- Outermost guard at each end of a conveyor drum motor: it must break water jets before they reach the rubber shaft seal.
- Datum z = 0: the drum's end face, with z pointing inward.
- Housing: 40 H7 bore, turning with the drum at about 51 rpm. The seal's face lies at z = 4.
- Standing sleeve on the shaft: 25 mm outside, with a flinger disc of 33 mm from z = 0.5 to 2.0 and a 0.8 mm fillet behind it.
- The drum can shift 0.25 mm each way along the shaft. Nothing may touch the sleeve.
- Surroundings: hosed down every night with jets and cleaning agents, IP66; room at 0 to 35 °C.
- Two per motor, 6,000 a year.

A jet loses its force when it has to change direction, so the ring wraps round the flinger. A recess of 35 mm, 2.6 mm deep, takes the disc with 1 mm of gap round its edge. Water that gets past must turn inward behind the disc, then turn again into a 25.6 mm bore, only 0.3 mm clear of the sleeve.

Behind the disc the gap is 0.6 mm. When the drum has shifted its full 0.25 mm, 0.35 mm is left there and 0.13 mm at the sleeve's fillet, so nothing rubs.

The ring fills the 4 mm in front of the seal and ends flush with the drum's face. That leaves a floor of 1.4 mm behind the recess and a rim of 2.5 mm round it. The outside is 40.05 mm, 0.05 mm tight in its bore, and needs no screws that would hold dirt.

It is turned from 303 tube in one chucking, so recess, bore and outside run true, then tumbled and passivated.

The model, in build123d:

```python
"""Labyrinth ring."""

from collections import namedtuple
from build123d import *

EDGE = 0.3
RING_PRESS = 0.05
CHAMFER = 0.5
Ring = namedtuple("Ring", "bore d w")
SEAL = Ring(25, 40, 7)
LABYRINTH_W, RECESS_D, RECESS, LABYRINTH_BORE = 4, 35, 2.6, 25.6


def half_section(*points):
    """The half section of a round piece, from (diameter, z) corners."""
    Polygon(*[(d / 2, z) for d, z in points], align=None)


def steps(start, *lengths, edge=CHAMFER):
    """Corners of a stepped shaft from start, each step (diameter, where it ends). Edges are chamfered; steps too low for a shoulder are cones."""
    def corner(d, beside, z, way):
        size = min(edge, round((d - beside) / 8, 1))
        return [(d, z)] if d < beside else [(d, z + way * CHAMFER)] if d - beside < 1 else [(d - 2 * size, z), (d, z + way * size)]

    points, sizes = [], [0, *(d for d, _ in lengths), 0]
    for before, (d, end), after in zip(sizes, lengths, sizes[2:]):
        points += corner(d, before, start, 1) + corner(d, after, end, -1)[::-1]
        start = end
    return points


LABYRINTH_OUTSIDE = steps(0, (SEAL.d + RING_PRESS, LABYRINTH_W), edge=EDGE)
LABYRINTH_INSIDE = [(RECESS_D + 2 * EDGE, 0), (RECESS_D, EDGE), (RECESS_D, RECESS), (LABYRINTH_BORE, RECESS), (LABYRINTH_BORE, LABYRINTH_W)]

with BuildPart() as ring:
    with BuildSketch(Plane.XZ):
        half_section(*LABYRINTH_OUTSIDE, *LABYRINTH_INSIDE[::-1])
    revolve(axis=Axis.Z)

result = ring.part
```
